- Holds the lower guide of a sliding rod that carries a pallet stop.
- It hangs from a lengthwise deck member, a tube 60 wide (x = 520 to 580) with its underside at z = 233. Heights are above the floor, x from the vehicle's centre line.
- The guide is a block 40 wide and 20 high, from z = 145 to 165. Its end face is welded on at x = 580, centred on the rod.
- When a pallet pushes on the stop, this guide presses sideways with 1.3 kN.
- A battery case stands at x = 510, and electrical units below reach z = 126. A cable that runs under the hanger at x = 520 reaches z = 129.
- The guide has to stay in line with another one 96 mm higher, or the rod will jam.
- Yearly need: 240.

Stiffness matters here more than strength, because the two guides must stay in line. The 1.3 kN acts 78 mm below the deck member, so the hanger sees about 100 N m.

A 96 mm piece of 60 x 40 x 4 box tube in S355, stood on end, does the job. The 60 mm side lies in the direction of the push. Its section modulus is over 10 cm³, so the stress is only about 10 MPa and the bending is negligible. That side also matches the width of the member above, and the 40 mm face matches the width of the guide block.

The tube ends at z = 137. That is 8 mm below the guide, enough for a weld under it, 11 mm above the electrical units and 8 mm above the cable. Two square saw cuts finish the part.

The model, in build123d:

```python
"""Stop hanger, drawn lying along x, with the origin at its middle.

In place, this x points up, and the 60 mm side, here along y, lies across the vehicle.
"""

from build123d import *

RUNNER = (60, 40, 4)
HANGER_L = 96
size = RUNNER
length = HANGER_L
mitres = (0, 0)

w, h, wall = size
with BuildPart() as tube:
    with BuildSketch(Plane.YZ):
        RectangleRounded(w, h, 2 * wall)
        RectangleRounded(w - 2 * wall, h - 2 * wall, wall, mode=Mode.SUBTRACT)
    extrude(amount=length / 2 + w, both=True)
    for way, mitre in zip((-1, 1), mitres):
        split(bisect_by=Plane(origin=(way * length / 2, 0, 0), z_dir=Vector(way, 0, 0).rotate(Axis.Z, -mitre)), keep=Keep.BOTTOM)

result = tube.part
```
